- Needed: 300 a year, one for each vacuum coater.
- An electrical plug stands on the chamber's floor, in the path of sputtered metal and carbon. This cover keeps the coating off it.
- Datum: the feedthrough's axis and its seat on the floor.
- Feedthrough: flange 26 mm across and 4 thick; above it a neck 18.9 across up to height 10, with flats 17 apart at front and rear.
- Plug: 14.5 across, up to height 13.
- Two ribbon leads, together 10.8 wide, rise from the plug, turn left at height 17.5 and run down outside to the floor.
- The cover goes on after the plug and leads are connected, and is secured from the front, through the chamber's door.
- Room: 14 mm round the axis; the tilted specimen table passes 33 mm above the seat.
- High vacuum and argon plasma; no load but its own weight.

This is a round cover over a round plug, so I turn it from stainless steel 304 bar. Bare stainless suits the vacuum and stands scrubbing.

It is 26 mm across, like the flange on which it rests, and ends at height 22, which leaves 11 mm below the tilted table. The 19 mm bore fits over the 18.9 neck and so centres the cap. Its roof is 1.5 mm thick.

The leads leave by a slot 11 mm wide on the left. It reaches up to height 19.5, 2 mm above the ribbons' bend, and is open at the bottom, so that the cap can be lowered over leads that are already connected.

An M3 set screw in the 3.5 mm wall faces the door. At height 7 it meets the middle of the neck's front flat, so the cap can neither turn nor lift. The top edge has a 1 mm chamfer.

CAD program (OpenSCAD, mm):

```openscad
// Feedthrough cap. Keeps the coating off the stage's plug; the leads leave by its slot.

$fn = 96;
eps = 0.01;

FEEDTHROUGH_D = 26;
FEEDTHROUGH_H = 22;
FEED_T = 4;
FEED_NECK = [19, 10];
FEED_SCREW_Z = 7;
FEED_SLOT = [11, 19.5];

wide = FEED_SLOT[0];
high = FEED_SLOT[1];

// A rod from z0 to z1 with its top rim chamfered.
module chamfered_rod(d, z0, z1, size) {
    rotate_extrude()
        polygon([[0, z0], [d / 2, z0], [d / 2, z1 - size], [d / 2 - size, z1], [0, z1]]);
}

module bore(d, z0, z1) {
    translate([0, 0, z0])
        cylinder(d = d, h = z1 - z0);
}

module window(u0, u1, v0, v1, r) {
    translate([u0, v0])
        offset(r = r) offset(delta = -r)
            square([u1 - u0, v1 - v0]);
}

difference() {
    chamfered_rod(FEEDTHROUGH_D, FEED_T, FEEDTHROUGH_H, 1);
    bore(FEED_NECK[0], FEED_T - eps, high + 1);

    translate([-FEEDTHROUGH_D, 0, 0])
        rotate([90, 0, 90])
            linear_extrude(FEEDTHROUGH_D)
                window(-wide / 2, wide / 2, 0, high, 2.5);

    // its set screw, reached through the door
    translate([0, 0, FEED_SCREW_Z])
        rotate([90, 0, 0])
            cylinder(d = 3, h = FEEDTHROUGH_D);
}
```
